A computer's power supply is screwed to its carrier at the rear only, and its inner end only rests on the carrier's floor, free to lift and to shift sideways. Design the tie that holds that end to the carrier's side wall. The supply weighs 1.8 kg; shaken, it puts up to 17 N on this tie in any direction.

Positions are from the case's front left lower corner, x right, y back, z up. The supply's side is at x = 182 and has two 6-32 threads at y = 341, z = 57 and 112. The carrier wall's inner face is at x = 197; two flush M3 screws come through it from outside at y = 335, z = 29.5 and 139.5, and reach about 4 mm past that face. The supply slides into the carrier from the front, so the gap can't be reached afterwards. 3,000 a year, indoors.

The tie bridges a 15 mm gap that no screwdriver can enter once the supply is in. So it goes onto the supply first, and its other screws come from outside the carrier, into threads of its own.

That makes it a hat-shaped strip, 18 mm wide, of 1 mm DX51D zinc-coated steel, punched and folded with four bends. The middle lies on the supply from z = 43 to 126 and has 4 mm holes for the two 6-32 screws. Two legs run out to the carrier wall, and ears 21 mm long lie flat against it. The screw heads on the supply sit inside the hat.

Each ear has an extruded M3 collar, 2.1 mm deep, for four turns of thread. The ears spread the screws 110 mm apart, twice the spacing on the supply, which steadies it against rocking.

The part in FreeCAD (millimetres):

```python
"""Supply strip. Ties the supply's inner end to the cradle"""

import FreeCAD as App
import Part
from FreeCAD import Vector

T = 1
R = 1
COLLAR_H = 1.1
UNC = 3.5
SIDE = 198
STRIP_Y, STRIP_W, STRIP_Z, STRIP_EAR = 338, 18, (43, 126), 21
STRIP_EAR_Z, STRIP_SCREW_Z = (29.5, 139.5), (57, 112)
PSU_X = 96
PSU_W = 86

STRIP_EARS = [(STRIP_Y - 3, z) for z in STRIP_EAR_Z]
STRIP_SCREWS = [(STRIP_Y + 3, z) for z in STRIP_SCREW_Z]


def round_bends(body, corners, radius):
    """Round the edges along y that pass through the (x, z) corners."""
    middles = [Vector(x, STRIP_Y, z) for x, z in corners]
    edges = [
        edge
        for edge in body.Edges
        if any(edge.CenterOfMass.distanceToPoint(m) < 1e-4 for m in middles)
    ]
    return body.makeFillet(radius, edges)


def pins(places, x, radius, length):
    """Cylinders that run from x towards -x at the (y, z) places."""
    return [
        Part.makeCylinder(radius, length, Vector(x, y, z), Vector(-1, 0, 0))
        for y, z in places
    ]


def collars(body, places, x, thread=3, t=T, h=COLLAR_H):
    """Extruded and tapped holes in the sheet whose outer face is at x."""
    body = body.multiFuse(pins(places, x, (thread + t) / 2, t + h)).removeSplitter()
    return body.cut(pins(places, x, thread / 2, t + h))


wall, supply, (low, high) = SIDE - T, PSU_X + PSU_W + T, STRIP_Z

# Sheet bent at right angles
face = [
    (wall, low - STRIP_EAR),
    (wall, low),
    (supply, low),
    (supply, high),
    (wall, high),
    (wall, high + STRIP_EAR),
]
back = [
    (wall - T, low - STRIP_EAR),
    (wall - T, low - T),
    (supply - T, low - T),
    (supply - T, high + T),
    (wall - T, high + T),
    (wall - T, high + STRIP_EAR),
]
outline = [Vector(x, STRIP_Y - STRIP_W / 2, z) for x, z in face + back[::-1]]
profile = Part.Face(Part.makePolygon(outline + outline[:1]))
strip = profile.extrude(Vector(0, STRIP_W, 0))
strip = round_bends(strip, [back[1], face[2], face[3], back[4]], R)
strip = round_bends(strip, [face[1], back[2], back[3], face[4]], R + T)

strip = strip.cut(pins(STRIP_SCREWS, supply, (UNC + 0.5) / 2, T))
strip = collars(strip, STRIP_EARS, wall)

result = strip
Part.show(result)
```
